Two ribs brace the seat of a lift cylinder against the upright plate that it stands out from; at two per vehicle, 120 are needed a year. Take the inner corner between plate and seat as datum. The plate rises 195 mm above it, and the seat reaches 135 mm out, narrowing evenly from 280 mm wide at the plate to 100 mm at its front. The ribs' middles lie 66 mm to either side of the axis of the cylinder, which is 70 mm thick; under their outer faces the seat reaches only 102 mm out. The cylinder's axis is 80 mm out, and it presses down with 28 kN at every lift and 34 kN at most, half for each rib. A carriage lug comes down to 22 mm above the seat and as near as 115 mm to the plate. The seat is welded to the plate first, which leaves a bead in the corner.

Each rib works in bending at the upright plate: 17 kN x 80 mm = 1.36 kN·m. Height does most against that, so it rises 180 mm of the 195 available. With 12 mm thickness and 168 mm of welded height, the stress is 1.36 kN·m / 56,400 mm³ = 24 MPa, low enough for a weld that is loaded at each lift.

Along the seat it runs 90 mm, 10 mm past the cylinder's axis, so the load comes down between its ends and not beyond them. It stops 25 mm short of the lug.

The long edge slopes, since the bending fades outward. Both tips end in 15 mm flats, not points, so that the weld can be carried round them. On the seat this limits the length: the outer corner of a 100 mm rib stands about 1 mm from the seat's slanting edge, too near for a 5 mm weld. At 90 mm, 6.7 mm of seat is left at that corner. The inner corner is cut off by 12 mm to clear the seat's bead. It is a laser-cut S355 plate with no other work.

CAD program (build123d, mm):

```python
"""Bed gusset."""

from build123d import *

CHEEK = 12
GUSSET = (90, 180)  # along the seat, where it leaves room for the weld round its tip, and up the plate


def outline(*corners):
    """A polygon; a third number rounds that corner."""
    with BuildSketch() as sketch:
        Polygon(*[c[:2] for c in corners], align=None)
        for c in corners:
            if len(c) > 2:
                fillet(sketch.vertices().sort_by_distance((c[0], c[1], 0))[0], c[2])
    return sketch.sketch


long, high = GUSSET
with BuildPart() as gusset:
    with BuildSketch(Plane.YZ):
        add(outline((12, 0), (long, 0), (long, 15), (15, high), (0, high), (0, 12)))  # the cut corner clears the bed's weld
    extrude(amount=CHEEK / 2, both=True)

result = gusset.part
```
